Two of these stick out from the upright back of a pool cleaner's caddy and carry its coiled cord, so 60,000 a year. The cord is 12 mm thick, makes eleven turns, some 16 m, and weighs up to 2 kg; while it is being hung, one of them may carry it all. It must not slide off the front when the caddy is tipped or bumped. The back offers a pocket about 40 deep and 36.4 wide at its flat floor, reaching 60 below and 64 above an 11.5 mm hole through that floor. The wall there is 4 thick, and behind it sit a spacer 8 long with an 11.5 bore, a washer and a 6.3 mm tapping screw. Sun and pool water reach everything.

Eleven turns of 12 mm cord side by side need 132 mm, so the horn reaches some 260 mm from the pocket's floor and has a long, nearly level saddle. Its tip turns up about 84 mm above the lowest point of the saddle, which keeps the coil on.

It is blow-moulded in HDPE with a 3 mm skin: a hollow body 36 wide and about 85 deep where it leaves the pocket is stiff for a 20 N coil and weighs little. The heel fills the pocket's width, so the horn can't turn.

The neck through which it is blown does a second job. It is 11 mm outside and 5 inside, passes through the hole in the back, and takes the tapping screw. It projects 11.7 mm, just short of the 12 mm of wall and spacer, so the screw clamps the horn tight.

The model, in FreeCAD:

```python
"""Horn. x = 0 is its middle, z points up, and the tip points toward -y. The pocket's floor lies at y = 336, and the middle of its hole at z = 664."""

import math
import FreeCAD as App
import Part
from FreeCAD import Vector

DRAFT = 1.0
SKIN = 3
HORN_W = 36
HORN_Y = 336
HORN_LOW = 604
HORN_HIGH = 690
HEEL_TOP = 714
HORN_SIDE = [(HORN_Y, HORN_LOW, 8), (HORN_Y, HEEL_TOP, 8), (306, HEEL_TOP - 0.5, 8), (298, HORN_HIGH - 0.8, 8), (236, HORN_HIGH - 2, 30), (150, 676, 18), (108, 764, 8), (74, 750, 8),
             (100, 690, 60), (108, 630, 10), (244, HORN_LOW - 1.6, 40)]
HORN_SCREW_Z, HORN_NECK_D, TACK_OFF, HORN_SPACER_L = 664, 11, 4, 8


def outline(w, corners, grow=0):
    """A closed wire at x = w through corners (y, z, radius), moved outward by grow."""
    points = [Vector(c[0], c[1], 0) for c in corners]
    sense = math.copysign(1, sum(a.cross(b).z for a, b in zip(points, points[1:] + points[:1])))
    runs = []
    for k, corner in enumerate(corners):
        into = (points[k] - points[k - 1]).normalize()
        out = (points[(k + 1) % len(points)] - points[k]).normalize()
        turn = math.atan2(into.cross(out).z, into.dot(out))
        normal = Vector(into.y + out.y, -into.x - out.x, 0).normalize() * sense
        tip = points[k] + normal * (grow / math.cos(turn / 2))
        convex = math.copysign(1, turn * sense)
        radius = max(corner[2] + grow * convex, 0.3) if len(corner) > 2 else 0
        leg = radius * abs(math.tan(turn / 2))
        run = [tip - into * leg, tip - normal * (convex * radius * (1 / math.cos(turn / 2) - 1)), tip + out * leg] if radius else [tip]
        runs.append([Vector(w, p.x, p.y) for p in run])
    edges = []
    for run, following in zip(runs, runs[1:] + runs[:1]):
        if len(run) == 3:
            edges.append(Part.Arc(*run).toShape())
        if (following[0] - run[-1]).Length > 1e-6:
            edges.append(Part.LineSegment(run[-1], following[0]).toShape())
    return Part.Wire(edges)


def lean(length, draft=DRAFT):
    return abs(length) * math.tan(math.radians(draft))


def blow_neck(face, length, z, d, inset, blend=0.9):
    """A stub round the blow pin, rounded on the inside."""
    flare = [(d / 2 + 0.1, -inset), (d / 2 - inset, -inset, blend * inset)] if inset else []
    r = d / 2 + 0.1 if inset else d / 2
    corners = [(0, -6), (r, -6), *flare, (d / 2 - inset, length + inset), (0, length + inset)]
    profile = outline(0, [(face + c[1], z + c[0], *c[2:]) for c in corners])
    return Part.Face(profile).revolve(Vector(0, face, z), Vector(0, 1, 0), 360)


def horn_form(inset=0):
    width = HORN_W / 2 - inset
    half = Part.makeLoft([outline(0, HORN_SIDE, -inset), outline(width, HORN_SIDE, -inset - lean(width))], True, True)
    side = max(half.Faces, key=lambda f: f.CenterOfMass.x)
    half = half.makeFillet(6 - inset, side.Edges)
    form = half.fuse(half.mirror(Vector(0, 0, 0), Vector(1, 0, 0))).removeSplitter()
    neck = blow_neck(HORN_Y, TACK_OFF + HORN_SPACER_L - 0.3, HORN_SCREW_Z, HORN_NECK_D, inset, blend=1)  # it takes the screw
    return form.fuse(neck).removeSplitter()


horn = horn_form().cut(horn_form(SKIN)).removeSplitter()

result = horn
Part.show(result)
```
